In a haptic glove's fingertip, this piece lifts four heating and cooling tiles against the finger by 2 mm, and carries their heat to the metal cap around it; 250 are needed a year. From the centre of the tiles, x toward the tip and y sideways, they cover 12.4 x 12.4 mm, and the cap's window round them measures 14.6 x 13.4; a channel from the window to x = 15.9, between y = -6.7 and 4.1, holds an M2 x 0.4 lifting screw at (12.8, 1) and a 2.5 mm guide pin at (12.6, -4.6), which moves with this piece. Floor and ceiling of the channel stand 6 mm apart, and the finger can press on the tiles with about 50 N.

The channel's 6 mm less 2 mm of lift leaves 4 mm of thickness, and I use all of it, so that floor and ceiling are the end stops. Heat decides the material: aluminium 6061-T6, with only 0.15 mm to the window's walls, filled with grease.

Screw and pin stand beside the tiles, so a tongue reaches out to them and bends under the finger. At the two holes 5 mm of its width remains: 50 x 12.6 = 630 N mm there gives about 47 MPa, far below yield. The pin's hole is 2.485 mm for a press fit, since the pin must hold the block level. The M2 thread runs through the full 4 mm, ten turns.

It is milled from bar in two set-ups, with the inner corner rounded to 1.3 mm.

The model, in CadQuery:

```python
"""Pad carrier. Lifts the tiles against the finger pad, and passes their heat to the cap through a film of grease.
Origin in the finger's end joint, z from the finger pad toward the nail: the tiles' centre lies at x = 16.7, y = 0, and the underside at z = -13."""

import cadquery as cq

CAP_BOTTOM = -13
CORNER_R = 1.6
WINDOW = (9.4, 24, 13.4)
CHANNEL_TOP = -7
PRESSER_AT = (29.5, 1)
PAD_TRAVEL = 2
LEAD_SCREW_D = 2
PAD_PIN_AT = (29.3, -4.6)
PAD_PIN_SEAT = 2.485
CARRIER_TOP, CARRIER_PLAY, TONGUE = CHANNEL_TOP - PAD_TRAVEL, 0.15, (31.5, 3)  # the tongue's end and its free side
PAD_X = (WINDOW[0] + WINDOW[1]) / 2


def rounded(x0, x1, y0, y1, radius=CORNER_R):
    return (
        cq.Workplane("XY", origin=(x0, y0, CAP_BOTTOM))
        .box(x1 - x0, y1 - y0, CARRIER_TOP - CAP_BOTTOM, centered=False)
        .edges("|Z")
        .fillet(radius)
    )


def carrier_block():
    """The block under the tiles, with a tongue for the lead screw and the pin."""
    half = WINDOW[2] / 2 - CARRIER_PLAY
    inner_corner = (WINDOW[1], TONGUE[1], (CAP_BOTTOM + CARRIER_TOP) / 2)
    return (
        rounded(WINDOW[0] + CARRIER_PLAY, WINDOW[1] - CARRIER_PLAY, -half, half, CORNER_R + 0.4)
        .union(rounded(PAD_X, TONGUE[0], -half, TONGUE[1], CORNER_R))
        .edges("|Z")
        .edges(cq.selectors.NearestToPointSelector(inner_corner))
        .fillet(1.3)
    )


carrier = (
    carrier_block()
    .faces(">Z")
    .workplane(origin=(0, 0, CARRIER_TOP))
    .pushPoints([PRESSER_AT])
    .hole(LEAD_SCREW_D)  # M2
    .faces(">Z")
    .workplane(origin=(0, 0, CARRIER_TOP))
    .pushPoints([PAD_PIN_AT])
    .hole(PAD_PIN_SEAT)
)

result = carrier
```
